- The collar joins a toy robot's neck and head to its chest. Heads get knocked whenever the robot falls.
- Datum: the chest's top, z = 0; y negative toward the front. The top rises by 0.6° toward the back, from z = 0 at y = −15, and ends at y = 3.
- Chest: a slot, open to the back, starts at y = −11.5, where it is 14.3 mm wide. Below its front edge two screw bosses face backward at y = −11.5, with holes at x = ±4, z = −5.7, for 2 mm screws.
- Neck block: stands at z = 8.7, 12 mm wide, from y = −11 to 3. It has an opening 7.6 × 9.6 mm underneath, from y = −8.8 to 0.8. Two long 2 mm screws come up from below at x = ±2.4, y = −5 and clamp block and head.
- A sensor lead with its plug runs down behind y = −2.6 and should be laid in from the back, in a slot 3 mm wide.
- Visible from all sides. 3,000 a year.

A knock on the head tries to tip the collar off the chest. I give it a broad foot, 19 mm each way, and a tongue that goes down into the chest's slot. The tongue is 14 mm wide, about 2.4 mm thick and reaches z = −8.7, so both screws pass through it with material all round. The foot takes the push and the tongue the pull.

The underside is cut to the chest's slope, so that the foot bears flat at the front and sides and no gap shows there. The back wall hardly bears: it crosses the open slot and stands out 1.5 mm past the chest's edge. From behind, the slot's end shows under it, 14.6 mm wide. A knock from the front tips the collar about the chest's edge at y = 3.

On top, two low keys fit the neck block's opening and keep it from turning, while the two long screws only clamp. Their heads bear under a 2.4 mm roof. Behind the tongue the collar is hollow, with 1.8 mm walls. A slot, open to the back, lets the lead in sideways, so its plug needn't pass.

Glass-filled nylon is stiff enough for the thin tongue. It is injection moulded, with one slide for the tongue's two holes. On each side of the middle, the front wall and the tongue's root run together into a lump about 5 mm thick, beside walls of 1.8 mm. There the front can sink where it shows, and a core can't part the two, for less than 1 mm lies between wall and tongue. So the gate, a 1.5 mm pin, sits on the middle of the front key, some 3 mm from each lump, and packs both through the thick of key and roof. Its stub is hidden in the neck block's opening. This takes a three-plate mould. The outer walls get a fine spark texture, about Ra 1 µm: it makes what shallow sink is left hard to see, and still lets go of the mould at 0.6° of draft.

The part in OpenSCAD (millimetres):

```openscad
// Neck collar. Stands on the chest at z = 0; its tongue plugs into the chest's slot and takes two screws.

$fn = 96;

DRAFT = 0.6;
LEAN = tan(DRAFT);
CLEAR_D = 2.3;
SEAM_W = 0.6;  // width and depth of the crease down the front
SEAM_DEPTH = 0.3;
CHEST_TOP = 243.3;
COLLAR_HALF = 9.6;
COLLAR_TOP = 252;
COLLAR_BACK = 4.5;
COLLAR_CORNER = -12;
COLLAR_NOSE = -15;
NECK_HALF = 6;
NECK_FRONT = -11;
NECK_BACK = 3;
NECK_WALL = 2.2;
NECK_SCREWS = [[-2.4, -5], [2.4, -5]];
TONGUE_HALF = 7;
TONGUE_Y = -11.5;
TONGUE_T = 2.4;
TONGUE_Z = 237.6;
LEAD_SLOT = 3;
TONGUE_SCREWS = [-4, 4];
FAR = 300;
EPS = 0.01;
ARC_STEPS = 24;

COLLAR_H = COLLAR_TOP - CHEST_TOP;
COLLAR_ROOF = 2.4;
roof = COLLAR_H - COLLAR_ROOF;
bolt = TONGUE_Z - CHEST_TOP;

// Centre of the circle through three points.
function centre(a, b, c) =
    let (d = 2 * (a.x * (b.y - c.y) + b.x * (c.y - a.y) + c.x * (a.y - b.y)))
    [((a * a) * (b.y - c.y) + (b * b) * (c.y - a.y) + (c * c) * (a.y - b.y)) / d,
     ((a * a) * (c.x - b.x) + (b * b) * (a.x - c.x) + (c * c) * (b.x - a.x)) / d];

// Points of a downward bulging arc from a through b to c.
function arc(a, b, c) =
    let (m = centre(a, b, c), r = norm(a - m),
         from = atan2(a.y - m.y, a.x - m.x), to = atan2(c.y - m.y, c.x - m.x))
    [for (i = [0 : ARC_STEPS])
        let (t = from + (to - from) * i / ARC_STEPS)
        m + r * [cos(t), sin(t)]];

module rect(u0, u1, v0, v1) {
    translate([u0, v0]) square([u1 - u0, v1 - v0]);
}

// A convex outline extruded along z that narrows toward its end; it overlaps its start by EPS.
module taper(start, end, draft = DRAFT) {
    way = sign(end - start);
    hull() {
        translate([0, 0, min(start, start - way * EPS)])
            linear_extrude(EPS) children();
        translate([0, 0, min(end, end - way * EPS)])
            linear_extrude(EPS)
                offset(delta = -abs(end - start) * tan(draft)) children();
    }
}

module seam_section() {
    polygon([[-SEAM_W, COLLAR_NOSE - SEAM_DEPTH],
             [SEAM_W, COLLAR_NOSE - SEAM_DEPTH],
             [0, COLLAR_NOSE + SEAM_DEPTH]]);
}

module collar_plan(inset = 0) {
    half = COLLAR_HALF - inset;
    left = arc([-half, COLLAR_CORNER + inset],
               [-half / 2, COLLAR_NOSE + 1 + inset],
               [0, COLLAR_NOSE + inset]);
    right = [for (i = [ARC_STEPS - 1 : -1 : 0]) [-left[i].x, left[i].y]];
    polygon(concat([[half, COLLAR_BACK - inset], [-half, COLLAR_BACK - inset]], left, right));
}

module neck_bore(play = 0) {
    half = NECK_HALF - NECK_WALL - play;
    rect(-half, half, NECK_FRONT + NECK_WALL + play, NECK_BACK - NECK_WALL - play);
}

module shell() {
    difference() {
        taper(0, COLLAR_H) collar_plan();  // outer walls with a fine spark texture, about Ra 1 µm

        taper(0, roof) intersection() {
            collar_plan(1.8);
            rect(-FAR, FAR, TONGUE_Y + TONGUE_T, FAR);
        }
        taper(0, roof) intersection() {
            collar_plan(1.8);
            rect(-3, 3, -FAR, 0);
        }

        // the chest's top has draft
        rotate([90, 0, 90])
            linear_extrude(2 * FAR, center = true)
                polygon([[COLLAR_NOSE - 1, -1],
                         [COLLAR_BACK + 1, -1],
                         [COLLAR_BACK + 1, (COLLAR_BACK + 1 - COLLAR_NOSE) * LEAN],
                         [COLLAR_NOSE - 1, -LEAN]]);
    }
}

module collar() {
    difference() {
        union() {
            shell();

            taper(roof, bolt - 3)
                rect(-TONGUE_HALF, TONGUE_HALF, TONGUE_Y - 0.1, TONGUE_Y + TONGUE_T + 0.1);

            // the gate, a 1.5 mm pin, sits on the middle of the front key
            translate([0, 0, COLLAR_H - EPS])
                linear_extrude(1 + EPS)
                    difference() {
                        neck_bore(0.1);
                        rect(-FAR, FAR, NECK_SCREWS[0].y - 2, NECK_SCREWS[0].y + 2);
                    }
        }

        for (p = NECK_SCREWS)
            translate([p.x, p.y, roof - EPS])
                cylinder(d = CLEAR_D, h = COLLAR_ROOF + 2);

        taper(COLLAR_H + 1, 0)
            rect(-LEAD_SLOT / 2 - 0.1, LEAD_SLOT / 2 + 0.1, -2.6, FAR);

        for (x = TONGUE_SCREWS)
            translate([x, 0, bolt])
                rotate([90, 0, 0])
                    cylinder(d = CLEAR_D, h = 1 - TONGUE_Y);

        taper(0, COLLAR_H + EPS, -DRAFT) seam_section();  // the crease down its front
    }
}

collar();
```
